Second in a toy's gear train, this gear takes the motor's speed down 5 to 1 and passes it to a further 4 to 1 stage. It turns freely on a fixed steel rod, 2.0 mm in diameter, at 1,800 rpm, and carries 0.2 mN m, or 0.65 at stall.

Axial positions are from the end next to the motor:
- Motor pinion: 8 teeth, module 0.4, shift +0.4 modules, 4.2 mm over the tips and 2.4 mm across the roots, on a 9.6 mm centre distance. It covers -0.7 to 1.8 mm.
- Next wheel: 40 teeth, module 0.5, shift -0.3 modules, on a 12.5 mm centre distance. It covers 2.3 to 3.9 mm.
- The space along the rod runs from -0.2 to 4.8 mm, between a fixed rib and another turning gear.
- The rod has 0.05 mm of play in its seats.

Friction matters more than strength. Volume: 60,000 a year.

Both ratios fit in one piece: a 40-tooth wheel at module 0.4 with a 10-tooth pinion at module 0.5 on its hub. Acetal slides well on steel and moulds accurately, so the gear needs no bush, only a 2.1 mm bore on the 2.0 mm rod.

Play in the bore and the rod's seats can draw the fine first mesh apart. The wheel's teeth therefore have an addendum of 1.15 modules instead of 1, and the tips overlap by 8.3 + 2.1 - 9.6 = 0.8 mm.

The wheel is 1.6 mm thick and the pinion stands 3 mm beyond it, 4.6 mm in all, which leaves 0.4 mm of end play in the space. The pinion covers the next wheel's full width. A ring 0.6 mm deep is sunk in the wheel's outer face between 5 and 12 mm diameter. Only hub and rim can then rub on the rib, and the moulding gate sits in the ring, below the running face.

CAD program (build123d, mm):

```python
"""Orange gear."""

from functools import cache
from math import acos, cos, degrees, pi, radians, sin, tan
from build123d import *

MOTOR_MESH = (0.4, 8, 40)
GREEN_MESH = (0.5, 10, 40)
SHIFT, BACKLASH, FINE_ADDENDUM = 0.3, 0.3, 1.15  # in modules; the wheel has long teeth, for which the motor's pinion has deep roots
WHEEL_T, PINION_L = 1.6, 3
GATE_SINK = 0.6
ROD_D = 2


def polar(origin, length, angle):
    return origin[0] + length * cos(radians(angle)), origin[1] + length * sin(radians(angle))


def disc(u, v, d):
    with BuildSketch() as sketch:
        with Locations((u, v)):
            Circle(d / 2)
    return sketch.sketch


def prism(sketch, axis, start, end, taper=0):
    """The sketch extruded along "x" (it shows y, z), "y" (x, z) or "z" (x, y); it narrows toward the end by the taper."""
    plane, way = {"x": (Plane.YZ, 1), "y": (Plane.XZ, -1), "z": (Plane.XY, 1)}[axis]
    base = plane.offset(way * start)
    pull = base.z_dir * (way if end > start else -way)
    with BuildPart() as body:
        extrude(base * sketch, abs(end - start), dir=pull)
        if taper:
            sides = [face for face in body.faces() if abs(face.normal_at().dot(pull)) < 0.5]
            draft(sides, Plane(base.origin, z_dir=pull), taper)
    return body.part


def cut(tools):
    add(tools, mode=Mode.SUBTRACT)


def gear(module, teeth, shift, grow=0, addendum=None, dedendum=1.25, stout=False):
    """An involute outline of 20 degrees with its first tooth on +x; grow widens it into a socket.

    Stout teeth leave the backlash to their mate, and spread toward their roots.
    """
    pitch = module * teeth / 2
    base = pitch * cos(radians(20))
    addendum = addendum or (0.85 if teeth < 14 else 1)
    root, tip = pitch + module * (shift - dedendum) + grow, pitch + module * (shift + addendum) + grow
    thinning, spread = (0, 0.22 * module) if stout else (BACKLASH / 2, 0)

    def involute(radius):
        angle = acos(min(base / radius, 1))
        return tan(angle) - angle

    def flank(radius, middle, side, wider=0):
        half = (module * (pi / 2 + 2 * shift * tan(radians(20)) - thinning) + 2 * grow) / (2 * pitch) + wider / radius
        return polar((0, 0), radius, middle + side * degrees(half + involute(pitch) - involute(radius)))

    low, edges = max(base, root), []
    for k in range(teeth):
        middle = 360 * k / teeth
        for side in (-1, 1):
            edges.append(Edge.make_three_point_arc(*(flank(r, middle, side) for r in (low, (low + tip) / 2, tip))))
            foot = flank(root, middle, side, spread), flank((root + low) / 2, middle, side, spread / 4), flank(low, middle, side)
            if root < base:
                edges.append(Edge.make_three_point_arc(*foot) if stout else Edge.make_line(*foot[::2]))
        edges.append(Edge.make_line(flank(tip, middle, -1), flank(tip, middle, 1)))
        edges.append(Edge.make_line(flank(root, middle, 1, spread), flank(root, middle + 360 / teeth, -1, spread)))
    return Face(Wire(edges))


def compound_gear(mesh, shift, addendum=1):
    with BuildPart() as wheel:
        extrude(gear(mesh[0], mesh[2], -shift, addendum=addendum), WHEEL_T, dir=(0, 0, 1))
        extrude(gear(*GREEN_MESH[:2], SHIFT), WHEEL_T + PINION_L, dir=(0, 0, 1))
        # a shallow ring leaves only hub and rim to rub
        cut(prism(disc(0, 0, mesh[0] * mesh[2] - 4) - disc(0, 0, 5), "z", 0, GATE_SINK))
        cut(prism(disc(0, 0, ROD_D + 0.1), "z", -1, 6))
    return wheel.part


@cache
def make_orange_gear():
    return compound_gear(MOTOR_MESH, SHIFT + 0.1, FINE_ADDENDUM)


result = make_orange_gear()
```
